Four of these small links in each gripper, 240 a year, pull a robot's jaws shut from a sliding nut, in wet and grit. Each joins a 5 mm pin in the nut to a 5 mm pin in the jaw, 24 mm apart, and carries up to 595 N of tension while it tilts by up to 7.2 degrees. Both pins, chamfered by 0.5 mm at their ends, stand 3 mm out of parts 10 mm thick that move in an 18.2 mm slot, and a thicker block on the nut, reaching 7 mm along the link from the pin's axis, begins 6.8 mm to the side of that axis.

The slot leaves (18.2 - 10) / 2 = 4.1 mm beside the nut and the jaw. A flat link 3 mm thick fits with 1.1 mm of play, and even if it drifts outward the pins still reach 1.9 mm into it, 1.4 mm of that at their full diameter. The slot's walls keep it on, so it needs no clips.

The width is 11 mm. At the full tilt its edge passes the nut's block by about 0.4 mm, so it can't be much wider. Beside a hole, (11 - 5.1) x 3 = 17.7 mm² carry 595 N at 34 MPa, and the pin presses with at most 595 / (5 x 1.4) = 85 MPa.

Both are low for 304 stainless, which needs no coating that the moving pins would wear off. The outline is laser cut from sheet. The eyes are drilled and reamed to 5.1 mm afterwards, since they are bearings.

The part in CadQuery (millimetres):

```python
"""Grip link."""

import cadquery as cq

LINK_L = 24
GRIP_LINK_T = 3

result = (
    cq.Workplane("XY")
    .center(0, LINK_L / 2)
    .slot2D(LINK_L + 11, 11, 90)
    .extrude(GRIP_LINK_T)
    .pushPoints([(0, -LINK_L / 2), (0, LINK_L / 2)])
    .circle(5.1 / 2)
    .cutThruAll()
)
```
